Dust must not get into a robot drive where its plugs go in. The rear cap has a window there, 52 mm wide and 9.8 mm high between the circuit board and the cap's roof, and this piece closes it round four sockets that stand on the board.

From the window's middle, two power sockets, 15.5 mm wide and 8.4 mm high, are at ±9 mm, and two signal sockets, 5.75 × 4.25 mm, at ±21.5 mm. They all point straight out. Measured inward from the window's sill, the roof is open up to 1.5 mm, across 24 mm to each side of the middle, so that fingers reach the plugs' latches there. The piece goes on before the cap, bedded in silicone sealant, and it sees motor heat and vibration. The yearly number is 1,600.

The piece has to seal on the board, under the roof and round four sockets at once, so I make it soft and slightly too big. It is silicone, which stands the heat, 10.1 mm high in a 9.8 mm gap and 0.1 mm over on each side. The cap squeezes it as it is screwed down. The openings are just as wide as the sockets, so little presses on the sockets' sides, and the sealant closes the joint there.

The wall round the sockets is 3.5 mm thick and starts 1 mm inside the sill, so 3 mm of it lies under the roof while the latches stay free. Two side walls, 1.5 mm thick, run outward along the window's ends.

The socket openings are open toward the board, so the boot drops over the sockets from above. At least 1.7 mm of rubber is left round each. Every opening runs straight along the sockets, and so a simple two-part press mould can open that way.

The part in CadQuery (millimetres):

```python
"""Socket boot 52. Stands on the board and shuts the cap's window round the sockets; drawn about the sill. The cap squeezes it."""

import cadquery as cq

BOARD, CAP_TOP = 1.6, 1.6
XT60_WIDE, XT60_HIGH, XT60_PITCH, XT60_CAP = 15.5, 8.4, 18, 13  # a leg's power socket: its body, from one to the next, the cap's height
GH_WIDE, GH_HIGH, GH_BESIDE = 5.75, 4.25, 12.5  # the CAN socket beside each XT60
LATCH, BOOT, BOOT_WALL = 1.5, (-2.5, 4.5), 2  # from the window's sill: room for the latches; the boot's ends

plugs = [-XT60_PITCH / 2, XT60_PITCH / 2]
can = [plugs[0] - GH_BESIDE, plugs[1] + GH_BESIDE]
window = len(plugs) * XT60_PITCH + 8 * len(can)

half, (front, back), high = window / 2 + 0.1, BOOT, XT60_CAP - CAP_TOP - BOARD + 0.3

boot = (
    cq.Workplane("XY", origin=(0, front, 0))
    .box(2 * half, back - front, high, centered=(True, False, False))
    .edges("|Z and <Y")
    .fillet(0.5)
)
boot = boot.cut(
    cq.Workplane("XY", origin=(0, front, 0))
    .box(2 * (half + 0.5 - BOOT_WALL), LATCH - 0.5 - front, high, centered=(True, False, False))
)
for wide, tall, spots in ((XT60_WIDE, XT60_HIGH, plugs), (GH_WIDE, GH_HIGH, can)):
    boot = boot.cut(
        cq.Workplane("XY")
        .pushPoints([(x, (front + back) / 2) for x in spots])
        .rect(wide, back - front)
        .extrude(tall)
    )

result = boot
```
